A robot's vertical arm dips 800 mm into a mould with 2 kg at its foot. Datum: middle of the foot, z up. Seats: at x −27 a size 15 rail, 1,260 mm long from z 105, M4 every 60 from z 135; at y 14 a stop (M5 at z 159, 179; 6 mm dowels at 169, 207) and a belt lug (M5 at 229, 249; dowel at 239) that takes 1.1 kN; at x 28 a chain bracket (M4 at y 4, z 883 and 1034) whose lines enter at z 853. A sensor lead leaves that side at z 250 and returns at z 95. At z 1,430 a plate takes four M4 at x ±24.5, y ±7. A tool adapter, 40.8 × 8 mm, slides up inside, with M5 at x ±13, z 17. Lowered, 1,004 mm hang free; starts reach 15 m/s² along y. 300 a year.

Every gram here is lifted at each cycle, and tubes have to run down inside, so the arm is a hollow 6063 extrusion. At 56 × 28 mm it weighs about 2.6 kg.

Its walls differ by task. The sides are 7 mm: under the rail's 1 mm seat, 6 mm remain for M4 threads, and the top plate's screws enter these walls from the end. The front is 3.5 mm and the back 2.5. Along the middle of the back a spine, 15 mm wide and 6.5 mm thick, takes the screws and dowels of belt lug and stop. One of the stop's dowels gets a slot, so the pair needs no exact distance.

The cost is sway along y. At 15 m/s² the 2 kg at the foot push with 30 N. With about 70,000 mm⁴, that bends the free 1,004 mm by 30 × 1,004³ / (3 × 70,000 × 70,000) = 2.1 mm. Arm and rail, about 3.3 kg on that length, push with 50 N spread along it and add 50 × 1,004³ / (8 × 70,000 × 70,000) = 1.3 mm. That makes 3.4 mm, and an abrupt start can double it. I accept that for the low weight; the drive has to let the arm settle before it grips, and the foot needs 7 mm free each way along y in the mould.

The part in CadQuery (millimetres):

```python
"""Arm."""

import cadquery as cq

PITCH = {4: 0.7}
CLEARANCE = {5: 5.5}
DOWEL_D = 6
DOWEL_SLOT = (1.5, DOWEL_D + 0.03)  # centres, width: of two dowels, the first locates a piece and the second only clocks it
LEAD_IN = 0.4
DRILL_POINT = 0.3  # height of a 118 degree point, in diameters

GUIDE_15_W = 15  # ISO 12090 size 15
RAIL_PITCH = 60
RAIL_SEAT, SEAT_PLAY = 1, 0.3  # every rail lies in a milled seat; a size 15 rail is pushed against one flank of it
ANCHOR_L = 55
ARM_W, ARM_T, ARM_L, ARM_R = 56, 28, 1430, 4
ARM_SIDE, ARM_FRONT, ARM_BACK, ARM_SPINE, ARM_SPINE_W = 7, 3.5, 2.5, 6.5, 15  # the spine carries the stop arm and the belt's lug
Y_RAIL_L, Y_RAIL_FOOT = 1260, 105
Y_RAIL_SCREWS = [RAIL_PITCH * (k + 0.5) for k in range(Y_RAIL_L // RAIL_PITCH)]
Y_SEAT_W, Y_SEAT_Z = GUIDE_15_W + SEAT_PLAY, (Y_RAIL_FOOT - 1, Y_RAIL_FOOT + Y_RAIL_L + 1)
Y_BELT_FOOT = 309
SPARE_HOLES = (288, 373, 393, 479, 499, 585)  # unused in this build
TOP_SCREWS = [(x, y) for x in (-(ARM_W - ARM_SIDE) / 2, (ARM_W - ARM_SIDE) / 2) for y in (-7, 7)]
TOP_SCREW_DEPTH = 14
STOP_Z = 149
STOP_SCREWS = [(0, STOP_Z + z) for z in (10, 30)]
BELT_LUG_H = 30
BELT_LUG_Z = Y_BELT_FOOT - ANCHOR_L - BELT_LUG_H
BELT_LUG_SCREWS = [(0, BELT_LUG_Z + z) for z in (5, BELT_LUG_H - 5)]
ARM_DOWELS = [(0, STOP_Z + 20), (0, BELT_LUG_Z + BELT_LUG_H / 2)]
ARM_SLOT = (0, STOP_Z + 58)
DUCT_PORT_Z = 853
DUCT_PORT_D = 16
DUCT_SCREWS = [(4, z) for z in (883, 1034)]
LEAD_PORTS, LEAD_PORT_D = (95, 250), 11
ADAPTER_Y = -ARM_T / 2 + ARM_FRONT
ARM_ADAPTER = [(x, 17) for x in (-13, 13)]


def spine():
    """The back of the arm, drawn in x, z; extrudes to the front."""
    return cq.Workplane("XZ", origin=(0, ARM_T / 2, 0))


def front():
    """The inside of the front wall, drawn in x, z; extrudes to the front."""
    return cq.Workplane("XZ", origin=(0, ADAPTER_Y, 0))


def side(x):
    """A plane across x, drawn in y, z; extrudes to the right."""
    return cq.Workplane("YZ", origin=(x, 0, 0))


# hollow section
x, y, s = ARM_W / 2 - ARM_SIDE, ARM_T / 2 - ARM_BACK, ARM_SPINE_W / 2
corners = [(x, ADAPTER_Y), (x, y), (s, y), (s, ARM_T / 2 - ARM_SPINE)]
cavity = (
    cq.Workplane("XY")
    .polyline(corners + [(-u, v) for u, v in corners[::-1]])
    .close()
    .extrude(ARM_L)
    .edges("|Z")
    .fillet(0.5)
)
arm = cq.Workplane("XY").rect(ARM_W, ARM_T).extrude(ARM_L).edges("|Z").fillet(ARM_R).cut(cavity)

# rail seat and its M4 threads
arm = arm.cut(
    side(-ARM_W / 2)
    .center(SEAT_PLAY / 2, sum(Y_SEAT_Z) / 2)
    .slot2D(Y_SEAT_Z[1] - Y_SEAT_Z[0] + Y_SEAT_W, Y_SEAT_W, 90)
    .extrude(RAIL_SEAT)
)
arm = arm.cut(
    side(RAIL_SEAT - ARM_W / 2)
    .pushPoints([(0, Y_RAIL_FOOT + z) for z in Y_RAIL_SCREWS])
    .circle(4 / 2)
    .extrude(ARM_SIDE - RAIL_SEAT)
)

# dowel holes and the slot for a second dowel, with their lead-in
centres, width = DOWEL_SLOT
arm = (
    arm.cut(spine().pushPoints(ARM_DOWELS).circle(DOWEL_D / 2).extrude(ARM_SPINE))
    .cut(spine().center(*ARM_SLOT).slot2D(centres + width, width, 90).extrude(ARM_SPINE))
    .faces(">Y")
    .edges(cq.selectors.BoxSelector((-5, ARM_T / 2 - 1, STOP_Z), (5, ARM_T / 2 + 1, BELT_LUG_Z + BELT_LUG_H)))
    .chamfer(LEAD_IN)
)

# stop and belt lug screws in the spine
arm = arm.cut(spine().pushPoints(STOP_SCREWS).circle(CLEARANCE[5] / 2).extrude(ARM_SPINE))
arm = arm.cut(spine().pushPoints(BELT_LUG_SCREWS).circle(5 / 2).extrude(ARM_SPINE))

# front wall
arm = arm.cut(front().pushPoints(ARM_ADAPTER).circle(CLEARANCE[5] / 2).extrude(ARM_FRONT))
arm = arm.cut(front().pushPoints(STOP_SCREWS).circle(10 / 2).extrude(ARM_FRONT))
arm = arm.cut(front().pushPoints([(0, z) for z in SPARE_HOLES]).circle(4.2 / 2).extrude(ARM_FRONT))

# duct screws and ports in the right wall
inside = ARM_W / 2 - ARM_SIDE
arm = arm.cut(side(inside).pushPoints(DUCT_SCREWS).circle(4 / 2).extrude(ARM_SIDE))
arm = arm.cut(side(inside).center(0, DUCT_PORT_Z).circle(DUCT_PORT_D / 2).extrude(ARM_SIDE))
arm = arm.cut(side(inside).pushPoints([(0, z) for z in LEAD_PORTS]).circle(LEAD_PORT_D / 2).extrude(ARM_SIDE))

# blind M4 threads in the top end
drill_d = round(4 - PITCH[4], 1)
drill_depth = TOP_SCREW_DEPTH + 3 * PITCH[4]
top_thread = (
    cq.Workplane("XZ")
    .polyline([
        (0, 0),
        (4 / 2, 0),
        (4 / 2, -TOP_SCREW_DEPTH),
        (drill_d / 2, -TOP_SCREW_DEPTH),
        (drill_d / 2, -drill_depth),
        (0, -drill_depth - DRILL_POINT * drill_d),
    ])
    .close()
    .revolve(360, (0, 0), (0, 1))
)
for x, y in TOP_SCREWS:
    arm = arm.cut(top_thread.translate((x, y, ARM_L)))

result = arm
```
